- Carries a truck's navigation lidar and a depth camera on top of its control box.
- Zero: front edge of the box's roof, on the middle line; the roof is 187 deep. Sizes in mm.
- Lidar: 0.8 kg, on a 2 mm tray, centred 85 behind the edge; four M5 from below on a 70 square, cable in the middle. Its window starts 62 above its base and must see over side sensors 148 high.
- Camera: 0.35 kg, 134 wide, axis 173 ahead of the edge and 38 up, looking 35° down and forward. Two M4 in each end, 20 apart along its tilt.
- A 6 mm foot plate will be welded in at the bottom. Its four M6 screws, at x ±48, 20 and 150 behind the edge, are driven from above.
- Nothing may shake or block either view.
- 300 a year.

A channel, open below, gives the lidar a flat top and the camera two cheeks. I bend it from 3 mm DC01 sheet, 141 wide, which leaves 135 between the sides. A channel 140 wide would leave 134, the camera's own width, with no gap for paint or for the bends' tolerance, and the camera might jam. I hold the inside to 135 ± 0.5 at the camera: with 0.1 of paint on each side, at least 0.3 stays free, and the camera's screws then draw the sides in. I ask the designers of the foot plate and of the plate that closes the nose to make them 135 wide too, so that their welds don't pull the sides together.

The top lies 125 above the roof. With the tray, the lidar's window starts at 189, or 41 over the side sensors. The boom is 434 long: it covers the roof and reaches 247 ahead of it, past the camera. The deep sides keep that overhang stiff.

Toward the nose the lower edge sweeps up to 77, so the camera looks out under it. Each side also has two windows with rounded corners.

The top has the lidar's four 5.5 holes and a Ø24 way for its cable. Four Ø14 holes let a driver through to the foot's screws, so the boom comes off from above.

CAD program (CadQuery, mm):

```python
"""Boom. The windowed bracket that carries the sensors over the control box and ahead of it. The brief's zero lies at y 155, z 1848; y runs to the rear, z up."""

import math
import cadquery as cq

BOOM_HALF, BOOM_Y, BOOM_Z, BOOM_T = 70.5, (-92, 342), (1854, 1973), 3  # 135 inside: the camera's 134, and 1 for paint and the bends' tolerance
BOOM_SCREWS, DRIVER_HOLE = [(x, y) for x in (-48, 48) for y in (175, 305)], 14  # the driver passes through tray and boom
LIDAR_Y = 240
LIDAR_HOLES = 70
CAMERA_AT, CAMERA_DIP = (-18, 1886), 35
EDGE_BREAK = 0.3  # brushed onto the cut edges of outer plates that are too large to tumble


def polar(radius, degrees, centre=(0, 0)):
    return centre[0] + radius * math.cos(math.radians(degrees)), centre[1] + radius * math.sin(math.radians(degrees))


def prism(corners):
    """A block through corners (y, z), as wide as the boom."""
    return cq.Workplane("YZ").polyline(corners).close().extrude(BOOM_HALF, both=True)


CAMERA_SCREWS = [polar(r, CAMERA_DIP, CAMERA_AT) for r in (-10, 10)]

(nose, rear), (foot, top) = BOOM_Y, BOOM_Z

# the folded sheet, with the inside radius 4
boom = (
    cq.Workplane("XZ", origin=(0, rear, 0))
    .moveTo(0, (foot - 6 + top) / 2)
    .rect(2 * BOOM_HALF, top - foot + 6)
    .extrude(rear - nose)
    .edges("|Y and >Z")
    .fillet(4 + BOOM_T)
    .faces("<Z or <Y or >Y")
    .shell(-BOOM_T)
)

# the slope under the nose, and the two windows
slope = (
    prism([(nose - 1, 1925), (nose, 1925), (nose + 36, 1872), (24, foot - 6), (nose - 1, foot - 6)])
    .edges(cq.selectors.NearestToPointSelector((0, nose + 36, 1872)))
    .fillet(30)
)
front_window = prism([(-64, 1946), (-42, 1910), (22, 1902), (8, 1946)]).edges("|X").fillet(10)
rear_window = (
    prism([(42, 1944), (68, 1866), (rear - 16, 1866), (rear - 16, 1950)])
    .edges("|X and (not (>Y and <Z))")
    .fillet(12)
    .edges("|X and >Y and <Z")
    .fillet(8)
)
boom = boom.cut(slope).cut(front_window).cut(rear_window)
boom = boom.faces(">Z").workplane(origin=(0, LIDAR_Y, top)).hole(24, BOOM_T)

# chamfers the cut edges on both faces, not those across the sheet or along the bends; screw holes stay as they are
boom = (
    boom.edges()
    .filter(lambda e: BOOM_T + 0.001 < e.Length() < rear - nose - 0.001)
    .chamfer(EDGE_BREAK)
)

boom = boom.cut(cq.Workplane("YZ").pushPoints(CAMERA_SCREWS).circle(4.5 / 2).extrude(BOOM_HALF, both=True))
boom = (
    boom.faces(">Z")
    .workplane(origin=(0, LIDAR_Y, top))
    .rarray(LIDAR_HOLES, LIDAR_HOLES, 2, 2)
    .hole(5.5, BOOM_T)
    .faces(">Z")
    .workplane(origin=(0, 0, top))
    .pushPoints(BOOM_SCREWS)
    .hole(DRIVER_HOLE, BOOM_T)
)

result = boom
```
